This wheel takes the second reduction in a servo whose gears are stacked round a fixed tower. Its own underside is z 0.

- Driving pinion: 12 teeth, module 0.3, 20°, shift +0.3, axis 9 mm away, z -0.4 to 1.6; the ratio is 4:1.
- The tower, on the wheel's axis, is 7 mm across and ends at z 2.85.
- The wheel carries a smaller pinion, pushed in from above, whose shoulder rests at z 4.3. Its toothed spigot (12 teeth, module 0.4, shift +0.3, turned down to 5.12 mm) reaches down to z 2.95 and must stand slightly out of the wheel, to rub on the tower.
- From z 1.7 to 5.1 another gear, 6.8 mm across, turns on the axis 9 mm away.
- Torque is 0.2 N m at stall, either way, in grease.
- We need 20,000 a year.

The tower stands where a flat wheel's hub would be, while the driving pinion sits low beside it. So the wheel becomes a hat: teeth on the brim, a sleeve round the tower and a roof that holds the pinion.

The sleeve is 7.6 mm inside, 0.3 mm clear of the tower, and 9.6 mm outside, 0.8 mm clear of the neighbouring gear. The roof is 1.2 mm thick. Its underside at z 3.1 lets the spigot stand out 0.15 mm, so only the pinion touches the tower.

The brim has 48 teeth and is 1.2 mm thick, ending 0.5 mm below the neighbouring gear. A profile shift of -0.3 keeps the 9 mm centres.

Tooth force is 0.2 / 0.0072 = 28 N, which puts about 1,250 MPa on the flanks, so the steel is case-hardened. The blank is turned, the roof's hole is broached to the spigot's tooth shape so that flanks carry the torque, and the brim is hobbed.

The part in CadQuery (millimetres):

```python
"""Second wheel."""

from math import acos, asin, cos, hypot, pi, radians, sin, sqrt, tan
import cadquery as cq


class Gear:
    def __init__(self, module, teeth, shift, face, backlash):
        self.module, self.teeth, self.shift = module, teeth, shift
        self.face, self.backlash = face, backlash


class Serration:
    def __init__(self, pinion, minor, major):
        self.pinion, self.minor, self.major = pinion, minor, major


SECOND_WHEEL = Gear(0.3, 48, -0.3, 1.2, 0.03)
SECOND_PINION = Gear(0.4, 12, 0.3, 2.65, 0.025)
PRESSURE_ANGLE, ROOT_FILLET = 20, 0.38  # the fillet in modules
SECOND_SPIGOT = Serration(SECOND_PINION, 4.4, 5.1)
LEAD_IN = 0.15
HAT_D, HAT_BORE, HAT_H, HAT_ROOF, HAT_CHAMFER = 9.6, 7.6, 4.3, 1.2, 0.3


def tip_d(gear):
    return gear.module * (gear.teeth + 2 + 2 * gear.shift)


def root_d(gear):
    return tip_d(gear) - 4.5 * gear.module


def toothed(gear):
    """Outline of an involute spur gear with filleted roots, with a tooth on +x."""
    alpha, pitch = radians(PRESSURE_ANGLE), 2 * pi / gear.teeth
    base = gear.module * gear.teeth / 2 * cos(alpha)
    root, tip, blend = root_d(gear) / 2, tip_d(gear) / 2, ROOT_FILLET * gear.module
    thickness = gear.module * (pi / 2 + 2 * gear.shift * tan(alpha)) - gear.backlash / 2

    def half(r):
        roll = acos(min(base / r, 1))
        return thickness / (gear.module * gear.teeth) + tan(alpha) - alpha - tan(roll) + roll

    def point(r, angle):
        return r * cos(angle), r * sin(angle)

    # The fillet meets the flank at the radius foot, and the root circle at the angle toe from the tooth's middle.
    foot = sqrt((root + blend) ** 2 - blend**2)
    toe = half(base) + asin(blend / (root + blend))
    if foot > base:
        foot = hypot(base, sqrt((root + blend) ** 2 - base**2) - blend)
        toe = half(root + blend) + blend / base
    start = max(foot, base)
    middle = (start + tip) / 2

    outline = cq.Workplane("XY").moveTo(*point(root, -toe))
    for k in range(gear.teeth):
        a = k * pitch
        # up one flank
        outline = outline.radiusArc(point(foot, a - half(foot)), blend)
        if start > foot:
            outline = outline.lineTo(*point(start, a - half(start)))
        outline = outline.threePointArc(point(middle, a - half(middle)), point(tip, a - half(tip)))
        # over the tip and down the other flank
        outline = outline.radiusArc(point(tip, a + half(tip)), -tip)
        outline = outline.threePointArc(point(middle, a + half(middle)), point(start, a + half(start)))
        if start > foot:
            outline = outline.lineTo(*point(foot, a + half(foot)))
        outline = outline.radiusArc(point(root, a + toe), blend)
        # along the root to the next tooth
        outline = outline.radiusArc(point(root, a + pitch - toe), -root)
    return outline.close()


def phase(pinion):
    """A pinion with an even count is turned half a pitch into mesh."""
    return 0 if pinion.teeth % 2 else 180 / pinion.teeth


def serrations(spigot, height):
    """The room that a wheel has for its pinion's turned-down teeth."""
    teeth = toothed(spigot.pinion).extrude(height)
    teeth = teeth.rotate((0, 0, 0), (0, 0, 1), phase(spigot.pinion))
    return teeth.intersect(cq.Workplane("XY").circle(spigot.major / 2).extrude(height))


def seat_tool(d, z0, z1, lead=0.25):
    """A blind seat that opens at z0, with a lead-in."""
    way = 1 if z1 > z0 else -1
    return (
        cq.Workplane("XZ")
        .polyline([(0, z0), (d / 2 + lead, z0), (d / 2, z0 + way * lead), (d / 2, z1), (0, z1)])
        .close()
        .revolve(360, (0, 0, 0), (0, 1, 0))
    )


hat = (
    toothed(SECOND_WHEEL)
    .extrude(SECOND_WHEEL.face)
    .union(cq.Workplane("XY").circle(HAT_D / 2).extrude(HAT_H))
    .faces(">Z")
    .edges()
    .chamfer(HAT_CHAMFER)
    .cut(cq.Workplane("XY").circle(HAT_BORE / 2).extrude(HAT_H - HAT_ROOF))
    .cut(serrations(SECOND_SPIGOT, HAT_H))
    .cut(seat_tool(SECOND_SPIGOT.minor, HAT_H, 0, LEAD_IN))
)

result = hat
```
